Eight posts hold a quadcopter's deck 25 mm above its main plate, and the deck presses down with up to 90 N in all. An M3 screw enters each post from both ends, 5.5 to 6 mm deep. On the two tail posts, push-on mounts with 5.9 mm bores must also grip, one over the lowest 3 mm and one over the top 8 mm. The posts work outdoors, every gram counts, and 8,000 are needed a year.

Strength isn't the question here: even if one post took all 90 N, its thinnest threaded section of 12.6 mm² would see 7 MPa. Aluminium 6061 keeps it light, and black anodising protects it outdoors.

The post is turned from bar. Both ends are 6 mm across for 5 mm and knurled, so the 5.9 mm bores of the mounts bite there. Between them the post is waisted to 5 mm, which saves mass and lets a mount slide down easily once it is past the top. Using the same shape at all eight places saves a second part.

A 2.5 mm hole goes right through and is tapped M3 for 8 mm from each end, deeper than the longest screw reaches. Where the thread runs on into the waist, 1 mm of wall is left. Both ends are alike, so the post can't be fitted upside down.

The model, in build123d:

```python
"""Post. Waisted standoff, knurled at both ends, drilled through and tapped M3 from each end."""

from build123d import *

LEAD_IN = 0.3
M3 = 3
POST_L, POST_D, POST_WAIST_D = 25, 6, 5
KNURL_L = 5
POST_THREAD_L, POST_CORE_D = 8, 2.5

r, waist, step = POST_D / 2, POST_WAIST_D / 2, (POST_D - POST_WAIST_D) / 2
foot = [(POST_CORE_D / 2, POST_THREAD_L), (M3 / 2, POST_THREAD_L), (M3 / 2, 0),
        (r - LEAD_IN, 0), (r, LEAD_IN), (r, KNURL_L - step), (waist, KNURL_L)]
with BuildPart() as post:
    with BuildSketch(Plane.XZ):
        Polygon(*foot, *[(x, POST_L - z) for x, z in reversed(foot)], align=None)
    revolve(axis=Axis.Z)

result = post.part
```
